Water must not follow a motor's power lead into its housing: IP55, at up to 95 °C. The seal you are to design sits round the lead, in a plastic holder that is pressed down on it from above.

Measure from the frame's flat top. The lead is 7 mm thick and its axis is 6 mm up. The holder's seat is a half round of 9.6 mm about that axis, with sides that run down to the frame and spread by 1° each. It is 3.4 mm long at the frame and narrows to 3.0 mm at the top. Behind, it opens into the room where the lead's wires turn down, 7.5 mm wide at the frame and 10.2 mm high. On the frame below lies a flat rubber gasket, 1 mm thick, which the seal must also close against. The seal is slid on the lead before the holder is fitted. A separate ferrule takes all pull on the lead. One per motor, 50,000 a year.

NBR, pressed and cured in a shut mould, suits this temperature and keeps oil out too. The bush copies the seat's arch but is larger, so closing the holder squeezes it everywhere.

Outside it measures 10.2 mm round the lead, in a 9.6 mm seat. The rubber there is 1.6 mm thick and has 1.3 mm of room: a squeeze of 19%. The hole is 7 mm, equal to the jacket, so the bush slides on easily and only tightens when the holder comes down.

Its foot reaches to 0.6 mm above the frame, 0.4 mm into the space of the gasket, and so seals against it. The sides spread by 1° like the seat. At 3 mm long it just fits the top of the seat and leaves 0.4 mm free at the foot. Squeezed rubber keeps its volume and has to go somewhere, and that gap alone is too small: the bush has 174 mm³, while the seat, round the lead and above the gasket, holds 149 mm³. The other 25 mm³ bulges into the wires' room behind, by about 1 mm over the 28 mm² that is open there.

The model, in FreeCAD:

```python
"""Power bush. Seals on the lead's jacket behind the ferrule, along Z; drawn as moulded, into its seat and the gasket."""

import math
import FreeCAD as App
import Part
from FreeCAD import Vector

MOULD_DRAFT = 0.5
POWER_D = 7
POWER_H = 6
BUSH_SEAT, BUSH_L, BUSH_GRIP, BUSH_FOOT = (9.6, 3.4), 3, 0.3, 0.4  # squeezed by 19% round the lead and, together with the gasket, by 14% under it
GASKET_T = 1


def lean(height, draft):
    return height * math.tan(math.radians(draft))


def arch(d, foot=0):
    """Round about the power lead and flaring down to the frame; y = 0 is the frame's top."""
    height = POWER_H - foot
    r = d / 2
    half_foot = r + lean(height, 2 * MOULD_DRAFT)
    right, left = Vector(r, POWER_H, 0), Vector(-r, POWER_H, 0)
    top = Part.Arc(right, Vector(0, POWER_H + r, 0), left).toShape()
    sides = Part.makePolygon([left, Vector(-half_foot, foot, 0), Vector(half_foot, foot, 0), right])
    return Part.Face(Part.Wire([top] + sides.Edges))


bush = arch(BUSH_SEAT[0] + 2 * BUSH_GRIP, GASKET_T - BUSH_FOOT).extrude(Vector(0, 0, BUSH_L))
bush = bush.cut(Part.makeCylinder(POWER_D / 2, BUSH_L, Vector(0, POWER_H, 0)))

result = bush
Part.show(result)
```
